- Floor of a six-armed drone's hub, 200 a year, used outdoors.
- Datum: its centre; x along arm 1, nose toward -y. Sizes in mm.
- On top, every 60°: arm brackets 28 wide, M3 threads at radii 87 and 97, 8.5 each side. Midway between them, at radius 80: M3 pillars, 32 high, under a roof plate.
- Wall tabs 12 x 1.5, 90.25 from the centre, 18 each side of each wall's middle.
- Open power board: M3 at (±33, ±19). Battery socket 35 x 17 at (0, 67), M3 at x ±22.
- Below: leg flanges, M3 at x ±51.2 and ±69.2, y ±15.5; rail hangers, M3 at x ±34.5 and ±45.5, y -26 and 55; radio, M3 on a 30.5 square.
- Five leads, up to 2 thick, pass at (0, -62).
- Each arm lifts 19 N at radius 425. A landing puts 74 N up into each leg, at x ±169. Arms swing outside radius 111.

One arm's thrust makes 19 x 0.333 = 6.3 N m at its bracket. Floor and roof, 32 mm apart, share it as a pull and a push of about 200 N. The plate is flat and full of holes, so I rout it from sheet.

Phenolic laminate insulates under the open power board and costs less than carbon. At 3 mm, a 28 mm tab with two 3.4 mm holes has 64 mm² left, so 200 N gives 3 MPa. The thickness is there for the legs, which bend the plate when the drone lands.

The outline is a hexagon, 187 mm across its flats, with a tab under each bracket that ends at radius 104, clear of the swinging arms. Its corners have a 2.5 mm radius. The wall slots are 1.8 mm wide and 13.8 mm long with round ends, so a square-cornered tab drops in. The battery socket gets 0.2 mm of room all round. One 24 x 10 mm slot passes the five leads, and the rest of the floor stays closed under the board.

CAD program (CadQuery, mm):

```python
"""Bottom plate."""

import math
import cadquery as cq

M3_CLEAR = 3.4
ARMS = 6
ARM_STEP = 360 / ARMS
HUB_Z = 315
BOTTOM_T = 3
SHEET_T = 1.5
HUB_APOTHEM = 93.5
BOTTOM_TAB_R = 104
PANEL_R = 89.5
TAB_W = 12
TAB_PITCH = 36
TAB_SLOT_W = 1.8
POST_R = 80
WIRE_SLOT_R, WIRE_SLOT = 62, (24, 10)
PIVOT_R = 125
FORK_W = 28
FORK_BOTTOM_X = (-38, -28)
FORK_SCREW_Y = 8.5
SKID_X = 169
SLEEVE_D = 32
SKID_Z = SLEEVE_D / 2
LEG_LEAN = 20
LEAN_COS, LEAN_SIN = math.cos(math.radians(LEG_LEAN)), math.sin(math.radians(LEG_LEAN))
LEG_TOP = (HUB_Z - SKID_Z) / LEAN_COS
LEG_TOP_X = SKID_X - LEG_TOP * LEAN_SIN
BLOCK_BOLTS = (18, 31)
RAIL_X = 40
HANGER_Y = (-26, 55)
HANGER_BOLTS = 11
STACK = 30.5
BOARD_BOLTS = (66, 38)
QS8_Y = 67
QS8 = (35, 17)
QS8_BOLTS = 44


def turned(point, angle):
    c, s = math.cos(math.radians(angle)), math.sin(math.radians(angle))
    return (point[0] * c - point[1] * s, point[0] * s + point[1] * c)


def corners(w, h, x=0, y=0):
    return [(x + i * w / 2, y + j * h / 2) for i in (-1, 1) for j in (-1, 1)]


def at_each_arm(points, angle=0):
    return [turned(p, angle + k * ARM_STEP) for k in range(ARMS) for p in points]


def fork_holes(places):
    return [(x, side * FORK_SCREW_Y) for x in places for side in (-1, 1)]


def from_hub(points):
    return [(PIVOT_R + x, y) for x, y in points]


BOTTOM_SCREWS = at_each_arm(from_hub(fork_holes(FORK_BOTTOM_X)))
POSTS = at_each_arm([(POST_R, 0)], ARM_STEP / 2)
LEG_SCREWS = [p for side in (1, -1) for p in corners(*BLOCK_BOLTS, side * LEG_TOP_X)]
HANGERS = [(side * RAIL_X, y) for side in (-1, 1) for y in HANGER_Y]
HANGER_SCREWS = [(x + side * HANGER_BOLTS / 2, y) for x, y in HANGERS for side in (-1, 1)]
BOARD_SCREWS = corners(*BOARD_BOLTS)
QS8_SCREWS = [(side * QS8_BOLTS / 2, QS8_Y) for side in (-1, 1)]
VIDEO_SCREWS = corners(STACK, STACK)


def hub_plate(tab_r, thickness):
    """A hexagon with a tab under each arm bracket, and the slots for the wall tabs."""
    half_step = math.radians(ARM_STEP / 2)
    # where the side of a tab meets the hexagon
    root_x = (HUB_APOTHEM - FORK_W / 2 * math.sin(half_step)) / math.cos(half_step)
    tab = [(root_x, -FORK_W / 2), (tab_r, -FORK_W / 2), (tab_r, FORK_W / 2), (root_x, FORK_W / 2)]
    body = (
        cq.Workplane("XY")
        .polyline(at_each_arm(tab))
        .close()
        .extrude(thickness)
        .edges("|Z")
        .fillet(2.5)
    )
    wall_slots = (
        cq.Workplane("XY")
        .pushPoints([(PANEL_R + SHEET_T / 2, side * TAB_PITCH / 2) for side in (-1, 1)])
        .slot2D(TAB_W + TAB_SLOT_W, TAB_SLOT_W, 90)
        .extrude(thickness)
    )
    for k in range(ARMS):
        body = body.cut(wall_slots.rotate((0, 0, 0), (0, 0, 1), (k + 0.5) * ARM_STEP))
    return body


screw_holes = (
    cq.Workplane("XY")
    .pushPoints(
        BOTTOM_SCREWS + POSTS + LEG_SCREWS + HANGER_SCREWS + BOARD_SCREWS + QS8_SCREWS + VIDEO_SCREWS
    )
    .circle(M3_CLEAR / 2)
    .extrude(BOTTOM_T)
)

# QS8 panel socket
socket = (
    cq.Workplane("XY")
    .center(0, QS8_Y)
    .rect(QS8[0] + 0.4, QS8[1] + 0.4)
    .extrude(BOTTOM_T)
    .edges("|Z")
    .fillet(2.2)
)

wire_slot = cq.Workplane("XY").center(0, -WIRE_SLOT_R).slot2D(*WIRE_SLOT).extrude(BOTTOM_T)

result = hub_plate(BOTTOM_TAB_R, BOTTOM_T).cut(screw_holes).cut(socket).cut(wire_slot)
```
